End piece of a wafer robot's arm, in vacuum at up to 80 °C. Two parallel links carry it, and it carries the fork's holder. Datum: midway between the link pivots, underside z = 0, x towards the wafer.

- Pivot pins at x = ±30: 16 mm press seat, head 23 mm across and 2 thick. Each clamps this part against a 19 mm spacer that ends at z = 1.5.
- Holder: top at z = -1, from x = 72, widening to 70 mm at x = 92; at x = 140 it rises. It has M5 threads at (119, ±13) and 4 mm dowels, m6, at (100, ±27), standing 5 mm above z = 0.
- The holder must be adjustable by ±10 mrad in pitch and roll, without shifting sideways.
- A loose 8 mm transport pin passes at (65, 0).
- 1.5 kg at x = 372.
- The next arm passes at z = 15.
- No trapped gas, no coating. 300 a year.

Low weight at the arm's end and a bare, clean surface point to 6061, milled from plate. It is 11 mm thick, which leaves 4 mm to the next arm. The plan is 44 mm wide at the rear pivot, 60 at the front one and 70 at the holder.

The load gives 14.7 N x 0.342 m = 5 N m at the front pivot. Beside the pin's recess about 35 mm of full thickness remains, so the stress is some 7 MPa. Stiffness matters here, not strength.

For levelling, two M5 screws pull the holder up against three M6 jack screws, at (80, 0) and (131, ±27). Over their 51 mm, 10 mrad takes 0.5 mm of the 1 mm gap. The dowels keep the holder in place: each is guided by a land only 0.5 mm high, with a 5 mm hole above, so it can tilt. An m6 dowel may measure 4.012 mm; in a land 1.5 mm high with a 4.02 mm bore it would bind at 0.008 / 1.5 = 5.3 mrad, about half of what is needed. So the land is this low, and its bore is 4.03 mm. Tilting by 10 mrad takes 0.005 mm of at least 0.018 mm of play, and the rest is left for errors in the holes' spacing.

Pin bores and dowel holes are sized in one set-up. Every hole runs through, and so vents, except the pin bores: the press seat and the clamped head close in the 0.3 mm chamfer at the top of each, and would trap gas there. So a groove 1 mm wide and 0.5 deep runs across the floor of each upper recess, through the chamfer and 0.4 mm past the head on either side.

The part in build123d (millimetres):

```python
"""Wrist. The fork's holder hangs under it: two dowels locate it, and two screws pull it against three jack screws, which set pitch and roll."""

from build123d import *

UP = (0, 0, 1)
DOWN = (0, 0, -1)
BELOW = (Align.CENTER, Align.CENTER, Align.MAX)
SIDES = (-1, 1)
CLEAR = {3: 3.4, 4: 4.5, 5: 5.5, 6: 6.6, 8: 9}
COUNTERBORE = {3: 6.5, 4: 8, 5: 10, 6: 11}
CHAMFER = 0.5
DOWEL_D = 4
EASE = 0.3
SPACING = 60  # between the two pivot pins
PAIR = [(SPACING / 2, 0), (-SPACING / 2, 0)]
BOSS_D = 44
LIP = 1.5
PIVOT_RELIEF = 24
WRIST_T, WRIST_L, WRIST_W, WRIST_BORE, WRIST_HEAD_T = 11, 139, 70, 16, 2
WRIST_FLARE, WRIST_BLEND, WRIST_CORNER = (0, 50), 60, 3
LOCK_X = 65
LOCK_HOLE = 8.2
JACK_SCREWS, PULL_SCREWS, HOLDER_DOWELS = [(80, 0), (131, -27), (131, 27)], [(119, j * 13) for j in SIDES], [(100, j * 27) for j in SIDES]
DOWEL_LAND, DOWEL_PLAY, DOWEL_ROOM = 0.5, 0.03, 5  # the wrist guides each dowel by a short land, so that the holder can tilt
VENT_SLOT, VENT_DEPTH = (PIVOT_RELIEF - 0.2, 1), 0.5  # under each pin's head and out past its rim, to vent the bore's chamfer


def facing(point, way):
    """A place on a face that looks that way."""
    return Plane(point, z_dir=way).location


def spots(points, z, way=UP, frame=Location()):
    return [frame * facing((x, y, z), way) for x, y in points]


def outline(points, plane=Plane.XY):
    """A closed outline; a third number rounds that corner."""
    with BuildSketch(plane) as sketch:
        area = sum(a[0] * b[1] - b[0] * a[1] for a, b in zip(points, points[1:] + points[:1]))
        Polygon(*[p[:2] for p in (points if area > 0 else points[::-1])], align=None)
        for u, v, radius in (p for p in points if len(p) == 3):
            fillet(sketch.vertices().sort_by_distance((u, v, 0))[0], radius)
    return sketch.sketch


def both_sides(points):
    return points + [(p[0], -p[1], *p[2:]) for p in points[::-1]]


def drill(places, d, depth):
    with Locations(*places):
        Cylinder(d / 2, depth, align=BELOW, mode=Mode.SUBTRACT)


def lead_in(places, d, width=CHAMFER):
    with Locations(*places):
        Cone(d / 2, d / 2 + width, width, align=BELOW, mode=Mode.SUBTRACT)


def sunk(d):
    return d + 0.5


def counterbore(places, d, depth):
    drill(places, CLEAR[d], depth)
    drill(places, COUNTERBORE[d], sunk(d))


r, half, tail, (narrow, wide) = BOSS_D / 2, WRIST_W / 2, -(SPACING + BOSS_D) / 2, WRIST_FLARE
with BuildPart() as wrist:
    extrude(outline(both_sides([(tail, r, r - 1), (narrow, r, WRIST_BLEND), (wide, half, WRIST_BLEND), (WRIST_L, half, WRIST_CORNER)])), WRIST_T)
    drill(spots(PAIR, WRIST_T), WRIST_BORE, WRIST_T)
    drill(spots(PAIR, WRIST_T), PIVOT_RELIEF, WRIST_HEAD_T)
    drill(spots(PAIR, 0, DOWN), PIVOT_RELIEF, LIP)
    lead_in(spots(PAIR, WRIST_T - WRIST_HEAD_T), WRIST_BORE, EASE)
    with BuildSketch(Plane.XY.offset(WRIST_T - WRIST_HEAD_T)):
        with Locations(*PAIR):
            SlotOverall(*VENT_SLOT)
    extrude(amount=-VENT_DEPTH, mode=Mode.SUBTRACT)
    drill(spots(JACK_SCREWS, WRIST_T), 6, WRIST_T)
    counterbore(spots(PULL_SCREWS, WRIST_T), 5, WRIST_T)
    drill(spots(HOLDER_DOWELS, WRIST_T), DOWEL_D + DOWEL_PLAY, WRIST_T)
    drill(spots(HOLDER_DOWELS, WRIST_T), DOWEL_ROOM, WRIST_T - DOWEL_LAND)
    drill([Pos(LOCK_X, 0, WRIST_T)], LOCK_HOLE, WRIST_T)

result = wrist.part
```
